This is the first of three sliding carriers in a scroll chuck; it joins a removable top jaw to the scroll. Depths count from the joint with the top jaw, 4 mm above the chuck's face. The guideway is 25 mm wide, with ribs 17 mm apart from 8 to 20 mm depth. The scroll's rib starts at 26 mm depth, is 4.4 mm wide and 5 mm high, and has 9 mm pitch between radii of 47 and 78 mm.

With the top jaw's nose 27 mm from the axis, the rib crosses at 49, 58, 67 and 76 mm; the nose travels from 1.4 to 45 mm. The top jaw has a groove for a 7.94 mm tongue, a 12.7 mm cross tenon 3 mm high at 42.25 mm from its nose, and M10 screws at 20 and 64.5 mm. It grips with 10.3 kN. 600 a year.

Eight teeth, 9 mm apart, keep the jaw in the spiral over its whole travel. The first stands 8.5 mm from the top jaw's nose, which puts the teeth midway between the rib's crossings. Each is 5 mm high and 4.35 mm thick in the middle; its flanks' radii differ, so it thins toward the sides and averages 4.06 mm. Even one tooth alone would carry 10,300 / (4.06 × 25) = 101 MPa in shear.

The spiral's curvature changes with radius, so the flanks can't match it everywhere. The outer flank is round at 44 mm radius and the inner one hollow at 82 mm, so neither catches on its edges at either end of the spiral.

The body is 24.96 mm wide, with side grooves 12.04 mm high for the 12 mm ribs. Its inner end is pointed, so that three jaws can meet.

On top, a 12.7 mm cross slot takes the grip, a 7.92 mm tongue holds the top jaw sideways, and the M10 screws only clamp. 16MnCr5 is milled from bar, case-hardened, and ground on guides, teeth, tongue and cross slot.

CAD program (OpenSCAD, mm):

```openscad
// Master jaw 1. x runs outward; z = 0 carries the top jaw.

$fn = 96;
eps = 0.01;

GROUND_FIT = 0.02;
FIT = 0.04;
SLIP = 0.2;
PITCH = [[3, 0.5], [5, 0.8], [6, 1], [8, 1.25], [10, 1.5], [12, 1.75], [24, 1.5]];  // M24 is a fine thread
JAW_ANGLES = [90, 210, 330];
FLOOR = 22;
WAY_W = 25;
WAY_NECK = 17;
WAY_RIB = [4, 16];
SCROLL_PITCH = 9;
SPIRAL_START = 47.5;
JAW_AT = 27;
JAW_LIFT = 4;
JAW_L = 82;
NOSE_W = 5;
NOSE_BEVEL = 30;
JAW_SCREWS = [20, 64.5];
JAW_TAP = 15;
TONGUE_GAP = 12;
// American standard tongue and groove
TONGUE_W = 7.94;
TENON_W = 12.7;
TONGUE_H = 3;
JOINT_DEPTH = 3.5;
MASTER_FROM = 2;
MASTER_TO = 80;
JAW_TEETH = 8;
TOOTH_W = 4.35;
TOOTH_H = 5;
TOOTH_R = [82, 44];  // hollow and round flank suit the spiral's two ends
MASTER_T = JAW_LIFT + FLOOR - SLIP;
TENON_AT = (JAW_SCREWS[0] + JAW_SCREWS[1]) / 2;
TOOTH_OFFSET = SCROLL_PITCH / (2 * PI);

module blind_hole(d, depth) {
    translate([0, 0, -depth]) cylinder(d = d, h = depth + eps);
}

module tapped_hole(size, depth) {
    pitch = lookup(size, PITCH);
    blind_hole(size, depth);
    blind_hole(size - pitch, depth + 3 * pitch);
}

// Radius of the k-th sixth of a turn, along the middle of the scroll's rib.
function spiral_radius(k) = SPIRAL_START + k * SCROLL_PITCH / 6;

// The corners of a jaw's pointed end.
function pointed(start, width) =
    let (side = start + (width - NOSE_W) / 2 * tan(NOSE_BEVEL))
    [[side, width / 2], [start, NOSE_W / 2], [start, -NOSE_W / 2], [side, -width / 2]];

// Each jaw's teeth lie a third of a pitch further out than those of the jaw before.
function first_tooth(number) =
    spiral_radius(floor(JAW_ANGLES[number - 1] / 60)) - 1.5 * SCROLL_PITCH - JAW_AT;

MASTER_W = WAY_W - FIT;
MASTER = concat(pointed(MASTER_FROM, MASTER_W),
                [[MASTER_TO, -MASTER_W / 2], [MASTER_TO, MASTER_W / 2]]);
MASTER_GROOVE = [-JAW_LIFT - WAY_RIB[0] + FIT / 2, -JAW_LIFT - WAY_RIB[1] - FIT / 2];
number = 1;

module tooth() {
    intersection() {
        difference() {
            translate([TOOTH_W / 2 - TOOTH_R[1], TOOTH_OFFSET]) circle(TOOTH_R[1], $fn = 720);
            translate([-TOOTH_W / 2 - TOOTH_R[0], TOOTH_OFFSET]) circle(TOOTH_R[0], $fn = 720);
        }
        square([SCROLL_PITCH, MASTER_W], center = true);
    }
}

module teeth() {
    translate([0, 0, -MASTER_T - TOOTH_H])
        linear_extrude(TOOTH_H + eps)
            intersection() {
                for (k = [0 : JAW_TEETH - 1])
                    translate([first_tooth(number) + k * SCROLL_PITCH, 0]) tooth();
                polygon(MASTER);
            }
}

module both_sides() {
    children();
    mirror([0, 1, 0]) children();
}

difference() {
    union() {
        teeth();
        translate([0, 0, -MASTER_T])
            linear_extrude(MASTER_T + TONGUE_H) polygon(MASTER);
    }

    both_sides() {
        translate([0, (TONGUE_W - GROUND_FIT) / 2, 0])
            cube([JAW_L, WAY_W, TONGUE_H + eps]);
        translate([0, WAY_NECK / 2 - SLIP, MASTER_GROOVE[1]])
            cube([JAW_L, WAY_W, MASTER_GROOVE[0] - MASTER_GROOVE[1]]);
    }

    translate([TENON_AT - TENON_W / 2, -WAY_W / 2, -JOINT_DEPTH])
        cube([TENON_W, WAY_W, JOINT_DEPTH + TONGUE_H + eps]);

    for (x = JAW_SCREWS) {
        translate([x - TONGUE_GAP / 2, -WAY_W / 2, 0])
            cube([TONGUE_GAP, WAY_W, TONGUE_H + eps]);
        translate([x, 0, TONGUE_H]) tapped_hole(10, TONGUE_H + JAW_TAP);
    }
}
```
